The brush roller is driven from its left end. Design the case that holds motor, belt, gears and the roller's driven bearing; a flat lid closes it later.

Datum: roller axis and the roller housing's end face; u aft, v up, depth outward.

- Housing: screw pilots of 1.75 mm at (−16.3, 18) and (15.8, 24.5). A notch leaves room for a bearing boss 3 mm deep inside the face.
- Bearing: 10 × 15 × 4 mm, on the axis.
- Roller gear: radius 10.6 mm, on the axis.
- Idler with belt pulley: radius 10.9 mm, on a 2 mm pin at (3.65, 13.6).
- Motor: 24.4 mm can, inside the end face, shaft at (−12, 33.3), with a boss 6.2 mm across and 1.6 mm high, and two M2.5 holes 17 mm apart.
- Gears and belt reach 13.3 mm out, and the roller gear's 5 mm journal 15 mm; the wheel housing stands at 17.3 mm.
- The cover is at v 51, and the head, which swings about pins at (33, 14), must be free to rise 3 mm at the roller.

The roller takes 0.04 N m at 1,300 rpm, and up to 0.14 N m when it is held back, amid hair and dust. 60,000 a year.

Gears, belt and bearing must keep their distances and stay clear of hair, so one closed tub locates them all. ABS is stiff and shrinks little, which suits centre distances, and a mould makes the bosses and seats for nothing extra.

The outline is a band round three circles of about 13 mm radius, at roller, idler and motor. With walls of about 1.5 mm, roughly 1 mm stays free around the gears. The tub is 13.4 mm deep, which leaves 3.9 mm for the lid and clearance before the wheel housing.

The bearing sits in a 19 mm boss that reaches 3 mm into the housing's notch, so it adds nothing to the depth. Its seat is 15.12 mm, for bonding, because a hard press would stress the plastic. The idler's pin is pressed into the 2 mm floor, and the lid is to hold its other end: the gear teeth push with 0.14 / 0.0102 = 14 N.

One mounting screw lies inside the tub and one on an ear. Three bosses on the rim take the lid's screws.

CAD program (build123d, mm):

```python
"""Roller drive case."""

import math
from functools import cache
from build123d import *

WALL = 2
DRAFT, LEAD_IN = 0.6, 1.5
PILOT = {2.2: 1.75, 2.6: 2.1, 2.9: 2.3}  # cored holes for thread-forming screws
CLEAR = {2.2: 2.5, 2.5: 2.8, 2.6: 2.9}
SIDES = (-1, 1)  # either way from the middle
BOND = 0.12  # play of the moulded seats in which ball bearings are bonded
MODULE = 0.6
PINION_T = 13
ROLLER_GEAR_T = 34
MOTOR_HOLES = 17
BELT_SPAN = 25.2
IDLER_ANGLE, BELT_ANGLE, DRIVE_H, DRIVE_R = 75, 128.5, 13.4, 13.2
DRIVE_MOUNTS = ((-16.3, 18), (15.8, 24.5))
ADD = Mode.ADD
CUT = Mode.SUBTRACT


def polar(r, angle, about=(0, 0)):
    return about[0] + r * math.cos(math.radians(angle)), about[1] + r * math.sin(math.radians(angle))


IDLER_AT = polar(MODULE * (PINION_T + ROLLER_GEAR_T) / 2, IDLER_ANGLE)
ROLLER_MOTOR_AT = polar(BELT_SPAN, BELT_ANGLE, IDLER_AT)
DRIVE_SCREWS = [polar(DRIVE_R + 1.7, a, about) for a, about in ((190, (0, 0)), (-15, IDLER_AT), (30, ROLLER_MOTOR_AT))]
MOTOR_SCREWS = [(0, s * MOTOR_HOLES / 2) for s in SIDES]


def outline(*corners):
    """A closed outline; a corner given as (middle, end) is reached by an arc."""
    here, edges = corners[0], []
    for step in (*corners[1:], corners[0]):
        if isinstance(step[0], tuple):
            edges.append(Edge.make_three_point_arc(here, *step))
            here = step[1]
        elif math.dist(here, step) > 1e-6:
            edges.append(Edge.make_line(here, step))
            here = step
    with BuildSketch() as s:
        add(Face(Wire(edges)))
    return s.sketch


def lobes(*circles):
    """The outline of a band drawn round circles (x, y, r), which are listed anticlockwise."""
    ways = [math.degrees(math.atan2(b[1] - a[1], b[0] - a[0]) - math.acos((a[2] - b[2]) / math.dist(a[:2], b[:2]))) for a, b in zip(circles, circles[1:] + circles[:1])]
    corners = []
    for (x, y, r), come, go in zip(circles, ways[-1:] + ways, ways):
        corners += [polar(r, come, (x, y)), (polar(r, come + (go - come) % 360 / 2, (x, y)), polar(r, go, (x, y)))]
    return outline(*corners)


def prism(sketch, z0, z1, draft=0, on=Plane.XY):
    """Solids from the sketch at z0 to z1, which narrow toward z1 by the draft."""
    solids = []
    for face in [f for s in (sketch if isinstance(sketch, list) else [sketch]) for f in s.faces()]:
        face, rise = face if face.normal_at().Z > 0 else -face, Vector(0, 0, abs(z1 - z0))
        solid = Solid.extrude_taper(face, rise, draft) if draft else Solid.extrude(face, rise)
        solids.append((solid if z1 > z0 else solid.mirror(Plane.XY)).moved(on.location * Pos(0, 0, z0)))
    return solids


def pad(sketch, z0, z1, draft=DRAFT, on=Plane.XY, mode=ADD):
    add(prism(sketch, z0, z1, draft, on), mode=mode)


def pocket(sketch, z0, z1, draft=DRAFT, on=Plane.XY):
    pad(sketch, z0, z1, draft, on, CUT)


def posts(centres, d, z0, z1, draft=DRAFT, on=Plane.XY, mode=ADD):
    """Round bosses of diameter d at z0."""
    h, way = abs(z1 - z0), (0, 0, math.copysign(1, z1 - z0))
    seats = [Plane((*c, z0), x_dir=(1, 0, 0), z_dir=way) for c in centres]
    solids = [Solid.make_cone(d / 2, d / 2 - h * math.tan(math.radians(draft)), h, s) if draft else Solid.make_cylinder(d / 2, h, s) for s in seats]
    add([s.moved(on.location) for s in solids], mode=mode)


def holes(centres, d, z0, z1, draft=0, on=Plane.XY):
    posts(centres, d, z0, z1, draft, on, CUT)


def flare(length):
    return 2 * abs(length) * math.tan(math.radians(DRAFT))


def pilots(centres, screw, mouth, end):
    """Cored holes for thread-forming screws; they have their size where the thread grips."""
    holes(centres, PILOT[screw] + flare(screw), mouth, end, DRAFT)


def seats(centres, d, mouth, end, land=2.8):
    """Round seats: a drafted lead-in, then a straight land."""
    throat = end + math.copysign(land, mouth - end)
    holes(centres, d + 2 * abs(mouth - throat) * math.tan(math.radians(LEAD_IN)), mouth, throat, LEAD_IN)
    holes(centres, d, throat, end)


def flat(place, point=(0, 0)):
    return tuple((place * Pos(*point)).position)[:2]


ORIGIN = [(0, 0)]
PIN_SEAT = 1.97


def drive_outline(inset=0):
    return lobes((0, 0, DRIVE_R - inset), (*IDLER_AT, DRIVE_R + 0.3 - inset), (*ROLLER_MOTOR_AT, DRIVE_R - 0.2 - inset))


ROLLER_MOTOR = Pos(*ROLLER_MOTOR_AT) * Rot(0, 0, BELT_ANGLE)


@cache
def make_drive_case():
    with BuildPart() as p:
        pad(drive_outline(), 0, DRIVE_H)
        pad([lobes((*DRIVE_MOUNTS[1], 3), (*IDLER_AT, 9))], 0, WALL, 0)
        pocket(drive_outline(1.5), DRIVE_H, WALL)
        posts(DRIVE_SCREWS, 5.6, 0, DRIVE_H)
        pilots(DRIVE_SCREWS, 2.2, DRIVE_H, DRIVE_H - 7)
        holes(DRIVE_SCREWS, 2.6, 0, DRIVE_H - 8.2, DRAFT)
        holes(DRIVE_MOUNTS, CLEAR[2.2], 0, WALL)
        # seat of the 6700 bearing, with a shoulder
        posts(ORIGIN, 19, 0, -3, 0)
        seats(ORIGIN, 15 + BOND, WALL, -2)
        holes(ORIGIN, 13.4, -2, -3, 5)
        holes([IDLER_AT], PIN_SEAT, 0, WALL)
        holes([ROLLER_MOTOR_AT], 6.4, 0, WALL)
        holes([flat(ROLLER_MOTOR, s) for s in MOTOR_SCREWS], CLEAR[2.5], 0, WALL)
    return p.part


result = make_drive_case()
```
